An outboard hangs on a small workboat's hollow polyethylene transom, 68 mm thick. We need a part on the inner face, in the engine well, that spreads the pull of the engine's upper bolts and of two mooring eyes.

Measure from the centreline and down the transom from its top aft edge. The engine's M12 bolts are at 163.5 mm each side, 51 mm down. Each eye is an upright M12 U-bolt with legs 44 mm apart, centred 235 mm out and 70 mm down. All legs run in steel sleeves of 18 mm outside diameter that end flush with the skin; washers are 24 mm across. Legs, sleeves and washers are stainless steel.

Thrust and engine weight pull up to 2.5 kN on each engine bolt. The flat face begins 41 mm down, below the transom's rounded top edge, and ends 105 mm down, where it rounds into the well's floor. A drain fitting limits the width to 380 mm each side. The well is often wet with salt water. 20 a year.

A 24 mm washer over an 18 mm sleeve touches only a 198 mm² ring of plastic. At 2.5 kN that is 12.6 MPa, too much for polyethylene that must not creep. One plate across all six legs solves it: 510 x 74 mm of aluminium 5052-H32, 6 mm thick, puts the two engine bolts' 5 kN on the skin at less than 0.2 MPa on average.

The lower edge lies 104 mm down. That just clears the rounding into the well's floor and still carries the whole washer of each eye's lower leg. The ends reach 20 mm past the eyes' legs. The upper edge lies 30 mm down, to carry the washers of the eyes' upper legs. Its top 11 mm reach over the transom's rounded edge and stand up to 2 mm off the skin; the 63 mm below them still keep the average under 0.2 MPa.

Six 13 mm holes give the M12 legs 1 mm of play, since the sleeves sit in drilled plastic. The corners have a 10 mm radius, as hands and lines pass here.

The outline is flat, so a laser cuts it complete with its holes, without tooling. Powder coating protects it from the salt water that stands in the well, but not where a tightened washer breaks the coating: there the stainless steel makes the aluminium corrode. So plate, washers and legs must be bedded in marine sealant, which also fills the gap behind the upper edge.

CAD program (CadQuery, mm):

```python
"""Backing plate. Its y runs down the transom's inside; it spreads the pull of the upper bolts over the well's skin, which the well's floor ties forward."""

import cadquery as cq

ENGINE_BOLTS = ((327, 51), (251, 254))  # the standard outboard pattern: span, and distance down the transom
M12_CLEAR = 13
STERN_EYE = (235, 70)
U_SPAN = 44
PLATE_DOWN = (30, 372)
BACKING_T = 6
BACKING_X = 255
BACKING_DOWN = 104


def transom_bolts(rows):
    """(x, distance down) of the holes for the stern eyes and for these rows of engine bolts."""
    starboard = [*((span / 2, down) for span, down in rows), *((STERN_EYE[0], STERN_EYE[1] + s * U_SPAN / 2) for s in (-1, 1))]
    return [(s * x, down) for x, down in starboard for s in (-1, 1)]


holes = (
    cq.Workplane("XY")
    .pushPoints(transom_bolts(ENGINE_BOLTS[:1]))
    .circle(M12_CLEAR / 2)
    .extrude(BACKING_T)
)

result = (
    cq.Workplane("XY", origin=(0, PLATE_DOWN[0], 0))
    .box(2 * BACKING_X, BACKING_DOWN - PLATE_DOWN[0], BACKING_T, centered=(True, False, False))
    .edges("|Z")
    .fillet(10)
    .cut(holes)
)
```
